- Top of a cart's control pod. It holds the display, guides four keys and carries their circuit board.
- Datum: the centre of the lower shell's rim. The rim is 130 mm along the cart and 184 mm across, with corners cut by 26 mm. Positions below are forward, then left.
- Four 4.2 mm tapping screws come up through the lower shell at -48 and +50, ±50, and reach 12 mm past the rim.
- Display: 84 x 44 mm, centred at 0, +5. Its frame, 90 x 50 mm and 6 mm deep, is glued under the lid's ceiling.
- Keys: 13 mm across, at -17 and +25, -45 and -69. Under the ceiling each has a 17 mm skirt, which stands on the board.
- Board: its top is 5.8 mm above the rim. Its holes, for 2.9 mm screws, are at -29 and +37, -75 and -31.
- Room: 25 mm above the rim. Knocks and splashes occur.
- 200 a year; the tool must open straight, without slides.

The lid needs bosses, windows and a clean visible face in one piece, and moulding can give all three. PC-ABS is tough enough for knocks.

The shell is 18 mm high with 3 mm walls. Its sides have 1° of draft, and a 6 mm bevel with rounded edges runs round the top. Every opening and boss points up or down, so the tool opens straight.

Four 8.5 mm posts reach from the ceiling to the rim, with 3 mm pilot holes for the shell's screws. Four shorter 6 mm bosses with 2.1 mm pilots end at the board's top face and set its height. No screw breaks the outside, so splashes find no way in there.

With plain roots, the 8.5 mm posts would leave sink marks on the visible top: at the ceiling their walls are 3 mm thick, as thick as the ceiling itself, where about 60% is the usual limit. So each post has a groove 2 mm wide and 1 mm deep in the ceiling round its root, and its pilot runs 1 mm into the ceiling. The thickest spot is then 3.1 mm instead of 3.75. The 6 mm bosses are over the limit too, with walls of 2.1 mm at the ceiling, or 70%. Their pilots also run 1 mm into the ceiling, which takes their thickest spot from 3.4 to 3.1 mm. Over the grooves and pilots the ceiling is still 2 mm thick.

The display's window is 0.5 mm larger than the display, whose frame laps the window's edges by 2.75 mm and takes the glue. The key holes are 13.6 mm, so the keys move freely without wobbling much, and their skirts keep them in.

CAD program (FreeCAD, mm):

```python
"""Pod lid. x forward, y left, z up from the floor under the cart's middle; the brief's datum, the centre of the rim, is at (-655, 0, 242)."""

import FreeCAD as App
import Part
from FreeCAD import Vector
from math import cos, radians, sin, tan

SIDES = (1, -1)  # left, right
WALL = 3
DRAFT = 1
SLOPE = tan(radians(DRAFT))
BOARD_T = 1.6
POD_X, POD_W, POD_CORNER, POD_TOP, POD_SEAM, POD_BEVEL = (-720, -590), 184, 26, 260, 242, 6
POD_POSTS = [(x, s * 50) for x in (-703, -605) for s in SIDES]
DISPLAY_AT, DISPLAY = (-655, 5), (84, 44)
KEYS, KEY_D = [(x, y) for x in (-672, -630) for y in (-45, -69)], 13
KEY_BOARD_AT = (-651, -53)
KEY_BOARD_HOLES = (66, 44)
KEY_BOARD_Z = 246.2
Z = Vector(0, 0, 1)
DOWN = Vector(0, 0, -1)


def block(xs, ys, zs):
    return Part.makeBox(abs(xs[1] - xs[0]), abs(ys[1] - ys[0]), abs(zs[1] - zs[0]), Vector(min(xs), min(ys), min(zs)))


def around(size, centre=0):
    return centre - size / 2, centre + size / 2


def grid(spacing, centre=(0, 0)):
    return [(x, y) for x in around(spacing[0], centre[0]) for y in around(spacing[1], centre[1])]


def outline(points):
    """A polygon in the XZ plane; a corner with a third number is rounded to that radius."""
    corners = [Vector(p[0], 0, p[1]) for p in points]
    ends, arcs = [], []
    for i, p in enumerate(points):
        at = corners[i]
        if len(p) > 2:
            a = (corners[i - 1] - at).normalize()
            b = (corners[(i + 1) % len(corners)] - at).normalize()
            half = a.getAngle(b) / 2
            start, end = at + a * (p[2] / tan(half)), at + b * (p[2] / tan(half))
            middle = at + (a + b).normalize() * (p[2] / sin(half) - p[2])
            ends.append((start, end))
            arcs.append(Part.Arc(start, middle, end).toShape())
        else:
            ends.append((at, at))
            arcs.append(None)
    edges = []
    for i, arc in enumerate(arcs):
        edges.append(Part.makeLine(ends[i - 1][1], ends[i][0]))
        if arc:
            edges.append(arc)
    return Part.Face(Part.Wire(edges))


def peg(at, along, d, length):
    """A drafted round, d across where it starts and wider from there."""
    return Part.makeCone(d / 2, d / 2 + length * SLOPE, length, Vector(*at), along)


def pod_plan(z, inset=0):
    """The corner radius of the plan and the centres of its eight corner arcs."""
    x0, x1, y, c = POD_X[0] + inset, POD_X[1] - inset, POD_W / 2 - inset, POD_CORNER - inset * 0.586
    corners = [(x0, c - y), (x0 + c, -y), (x1 - c, -y), (x1, c - y), (x1, y - c), (x1 - c, y), (x0 + c, y), (x0, y - c)]
    r = max(10 - inset, 2)
    back = r / cos(radians(22.5))
    centres = []
    for i, (px, py) in enumerate(corners):
        a = radians(202.5 + 45 * i)
        centres.append(Vector(px - back * cos(a), py - back * sin(a), z))
    return r, centres


POD_CEILING = POD_TOP - WALL
POD_ROOT, POD_GROOVE_D = POD_CEILING + 1, 13  # against sink marks, all pilots and a groove round each post go 1 into the ceiling


def pod_cap(inset):
    r, centres = pod_plan(POD_SEAM, inset)
    height = POD_TOP - POD_SEAM - inset
    bevel = POD_BEVEL - 0.586 * inset
    rounding = WALL + 1 - inset
    top_r = r - height * SLOPE
    # the drafted, bevelled and rounded edge, from the arc centres outwards
    profile = outline([
        (0, 0),
        (r, 0),
        (top_r + bevel * sin(radians(DRAFT)), height - bevel * cos(radians(DRAFT)), rounding),
        (top_r - bevel, height, rounding),
        (0, height),
    ])
    core = Part.Face(Part.makePolygon(centres + centres[:1])).extrude(Vector(0, 0, height))
    pieces = []
    for i, centre in enumerate(centres):
        corner = profile.rotated(Vector(0, 0, 0), Z, 180 + 45 * i).translated(centre)
        pieces.append(corner.revolve(centre, Z, 45))
        side = profile.rotated(Vector(0, 0, 0), Z, 225 + 45 * i).translated(centre)
        pieces.append(side.extrude(centres[(i + 1) % 8] - centre))
    return core.multiFuse(pieces).removeSplitter()


def pod_lid_room():
    grooves = [peg((x, y, POD_ROOT), DOWN, POD_GROOVE_D, POD_ROOT - POD_CEILING) for x, y in POD_POSTS]
    posts, openings = [], []
    for places, z, d, pilot in ((POD_POSTS, POD_SEAM, 8.5, 3), (grid(KEY_BOARD_HOLES, KEY_BOARD_AT), KEY_BOARD_Z + BOARD_T, 6, 2.1)):
        for x, y in places:
            posts.append(peg((x, y, z), Z, d, POD_ROOT - z))
            openings.append(peg((x, y, POD_ROOT), DOWN, pilot, POD_ROOT - z))
    openings.append(block(around(DISPLAY[0] + 0.5, DISPLAY_AT[0]), around(DISPLAY[1] + 0.5, DISPLAY_AT[1]), (POD_CEILING, POD_TOP)))
    for x, y in KEYS:
        openings.append(Part.makeCylinder((KEY_D + 0.6) / 2, WALL, Vector(x, y, POD_CEILING)))
    room = pod_cap(WALL).multiFuse(grooves).removeSplitter()
    room = room.cut(posts)
    return room.multiFuse(openings).removeSplitter()


skin = pod_cap(0)
hollow = pod_lid_room()

result = skin.cut(hollow).removeSplitter()
Part.show(result)
```
